A roll of stretch film turns on a fixed upright spindle, carried by a lower and an upper hub. This part joins the two hubs so that they turn as one.

- Datum: the lower hub's shoulder. The upper hub's shoulder lies 405 mm above it.
- Each hub has a spigot 47.2 mm across and 18 mm long that points at the other hub, with an M4 thread in its side 9 mm from the shoulder. Both threads face the same way.
- The spindle inside is 25.4 mm across. The film's core outside has a bore of 76 mm and slides over from above.
- The roll's weight rests on the lower hub. The joint passes at most 2 N m of drag.
- Up to about 340 rpm, indoors. 300 a year.

With the weight on the lower hub, this part only keeps the hubs in line and passes a little torque. A thin tube does both. I saw 50.8 x 1.6 mm aluminium tube to 405 mm. Its 47.6 mm bore slides over the 47.2 mm spigots, and its square ends meet both shoulders.

One 4.5 mm hole near each end, 9 mm in, passes an M4 screw. At a radius of 25 mm, 2 N m is only 80 N on a screw, so one is enough. The holes are drilled through one wall only, in line with each other.

The tube stays 11 mm clear of the spindle. Outside it leaves more than 12 mm to the core, so the screw heads don't catch a roll as it slides on. Aluminium needs no coating here.

The part in build123d (millimetres):

```python
"""Spool tube. Z points up along the spindle, and the datum, the lower hub's shoulder, lies at z = 1020."""

import math
from build123d import *

def sin(degrees):
    return math.sin(math.radians(degrees))


def tan(degrees):
    return math.tan(math.radians(degrees))


def outline(corners):
    """A face inside corners (x, y) or (x, y, radius)."""
    points = [Vector(c[0], c[1]) for c in corners]
    edges, ends = [], []
    for k, (corner, point) in enumerate(zip(corners, points)):
        radius = corner[2] if len(corner) > 2 else 0
        back, on = (points[k - 1] - point).normalized(), (points[(k + 1) % len(points)] - point).normalized()
        half = back.get_angle(on) / 2
        ends.append((point + back * (radius / tan(half)), point + on * (radius / tan(half))))
        if radius:
            edges.append(Edge.make_three_point_arc(ends[-1][0], point + (back + on).normalized() * (radius / sin(half) - radius), ends[-1][1]))
    edges += [Edge.make_line(a[1], b[0]) for a, b in zip(ends, ends[1:] + ends[:1]) if (a[1] - b[0]).length > 1e-6]
    face = Face(Wire(edges))
    return face if face.normal_at().Z > 0 else -face


def facing(x, y, z, way, x_dir=None):
    """A place whose Z points this way."""
    return Plane(origin=(x, y, z), x_dir=x_dir, z_dir=way).location


def drill(plane, spots, diameter, reach=15):
    with Locations(*(plane.location * Pos(*spot) for spot in spots)):
        Cylinder(diameter / 2, 2 * reach, mode=Mode.SUBTRACT)


def spin(profile, mode=Mode.ADD):
    """Revolves corners (radius, z) about Z."""
    revolve(Plane.XZ * outline(profile), Axis.Z, mode=mode)


CLEAR = {3: 3.4, 4: 4.5, 5: 5.5, 6: 6.6, 8: 9, 10: 11, 12: 13, 16: 17}


def ring(bore, outside, high, start=0):
    """A washer, a sleeve, or a coil spring at its fitted length."""
    with BuildPart() as part:
        spin([(bore / 2, start), (outside / 2, start), (outside / 2, start + high), (bore / 2, start + high)])
    return part.part


AFT = (1, 0, 0)
TUBE_D = 50.8
TUBE_WALL = 1.6
TUBE_BORE = TUBE_D - 2 * TUBE_WALL
SPOOL_Z = (1020, 1425)
SPIGOT = TUBE_BORE - 0.4, 18
SPOOL_SCREWS = [facing(TUBE_D / 2, 0, z, AFT) for z in (SPOOL_Z[0] + SPIGOT[1] / 2, SPOOL_Z[1] - SPIGOT[1] / 2)]

with BuildPart() as tube:
    add(ring(TUBE_BORE, TUBE_D, SPOOL_Z[1] - SPOOL_Z[0], SPOOL_Z[0]))
    for place in SPOOL_SCREWS:
        drill(Plane(place), [(0, 0)], CLEAR[4])

result = tube.part
```
